A metering pump and its motor sit on opposite sides of a bracket, and this piece holds the bracket to a flat sheet-metal floor. Measure from the bracket's middle in plan, with y toward the pump. The bracket's base is 100 mm in x by 80 mm in y, with M6 threads at (±38, ±18) in its 6 mm wall. The floor has M6 threads at (±68, -60) and (±68, -20). The 3.5 kg motor is 86 mm wide and centred at y = -99; the 2.1 kg pump is centred at y = 70. A drip tray lies on the floor from y = 42 onward. Fitters must be able to release the set from above and slide it out sideways in one piece. Pump torque closes within the bracket. Yearly need: 240, for indoor use where resin may drip.

A flat plate does this job, laser-cut from 6 mm S235 and zinc plated. It is 160 mm wide, so the floor screws at x = ±68 stand outside both bracket and motor, where a key reaches them from above.

The bracket's own screws come from below. Their countersinks are 3.4 mm deep, which leaves 2.6 mm of plate under the cone and a flush underside that slides over the floor.

In y the plate runs from -72 to 40 mm. It stops 2 mm short of the drip tray and reaches further under the heavier motor. With bracket, plate and outlet fittings included, the set's centre of mass lies near y = -19, so it stands by itself once unscrewed. The floor holes are 7 mm, to take up scatter in the floor's threads.

The part in FreeCAD (millimetres):

```python
"""Pump foot. Screwed down from above, so that a pump set slides out whole through the side doors."""

import FreeCAD as App
import Part
from FreeCAD import Vector

CLEAR = {2.5: 2.9, 3: 3.4, 4: 4.5, 5: 5.5, 6: 6.6, 8: 9}  # ISO 273 medium
CONE_HEAD = 2.24  # ISO 10642 head over thread diameter
BRACKET_SCREWS = (76, 36)
PUMP_FOOT_W, PUMP_FOOT_Y, PUMP_FOOT_T, PUMP_FOOT_SCREWS = 160, (-72, 40), 6, [(s * 68, y) for s in (-1, 1) for y in (-60, -20)]


def corners(a, b):
    return [(s * a / 2, t * b / 2) for s in (-1, 1) for t in (-1, 1)]


def drill(places, d, depth):
    """Cylinders going up from the underside."""
    return [Part.makeCylinder(d / 2, depth, Vector(x, y, 0)) for x, y in places]


def countersink(places, m, depth):
    """Screw holes going up from the underside, with the cone for the head at the bottom."""
    head = CONE_HEAD * m
    cone_height = (head - CLEAR[m]) / 2
    tools = []
    for x, y in places:
        cone = Part.makeCone(head / 2, CLEAR[m] / 2, cone_height, Vector(x, y, 0))
        shank = Part.makeCylinder(CLEAR[m] / 2, depth - cone_height, Vector(x, y, cone_height))
        tools.append(cone.fuse(shank))
    return tools


part = Part.makeBox(PUMP_FOOT_W, PUMP_FOOT_Y[1] - PUMP_FOOT_Y[0], PUMP_FOOT_T, Vector(-PUMP_FOOT_W / 2, PUMP_FOOT_Y[0], 0))
part = part.makeFillet(6, [e for e in part.Edges if abs(e.BoundBox.ZLength - PUMP_FOOT_T) < 0.01])
for tool in countersink(corners(*BRACKET_SCREWS), 6, PUMP_FOOT_T):
    part = part.cut(tool)
for tool in drill(PUMP_FOOT_SCREWS, CLEAR[6] + 0.4, PUMP_FOOT_T):
    part = part.cut(tool)

result = part.removeSplitter()
Part.show(result)
```
